This part lies inside the recoil spring of a crawler's track tensioner, keeps the spring from buckling, and limits the travel of the 16 mm rod that runs through it. From the rear face of a fixed 12 mm anchor plate, a 10 mm spring seat follows at 12 mm and the spring, 42 mm inside, runs from 22 to 532 mm, where a plate on the rod holds it; that plate must stop after 50 mm of recoil, and a nut on the rod, 24 mm across flats, must stop 2 mm behind the anchor against 7.5 kN. The holes in anchor and seat will be cut to suit the part; it works in mud, and 80 a year are wanted.

The spring is 510 mm long on a mean diameter of 56 mm, about nine to one, so it would bow out without support along nearly its whole length.

One plain tube does all the tasks. It runs from 2 mm behind the anchor to 482 mm ahead of the anchor's rear face, 484 mm in all. Its rear end meets the nut and its front end meets the rod's plate after exactly 50 mm, so two square saw cuts set both stops.

The tube is S355, 38 mm outside with a 10 mm wall. That leaves 2 mm to the spring all round and, with an 18 mm bore, 1 mm to the rod. The thick wall also gives the nut a face to land on. The preload is slight for it, even under the nut's 22.5 mm bearing face: 7.5 kN / 143 mm² = 52 MPa. It is welded through the spring seat, and its tail sits in the anchor as a spigot.

The model, in OpenSCAD:

```openscad
// Spring guide, forward along Z from its rear end; the anchor's rear face is at z = 2. The X values count from the crawler's own origin, where that face is at 168.

$fn = 96;

spring_x = [190, 700];
tension_travel = 50;
anchor_t = 12;
seat_t = 10;
spring_guide = [38, 10];  // outer diameter, wall
anchor_x = spring_x[0] - seat_t - anchor_t;
guide_x = anchor_x - 2;
spring_guide_l = spring_x[1] - tension_travel - guide_x;

module tube(section, length) {
    linear_extrude(height = length)
        difference() {
            circle(d = section[0]);
            circle(r = section[0] / 2 - section[1]);
        }
}

tube(spring_guide, spring_guide_l);
```
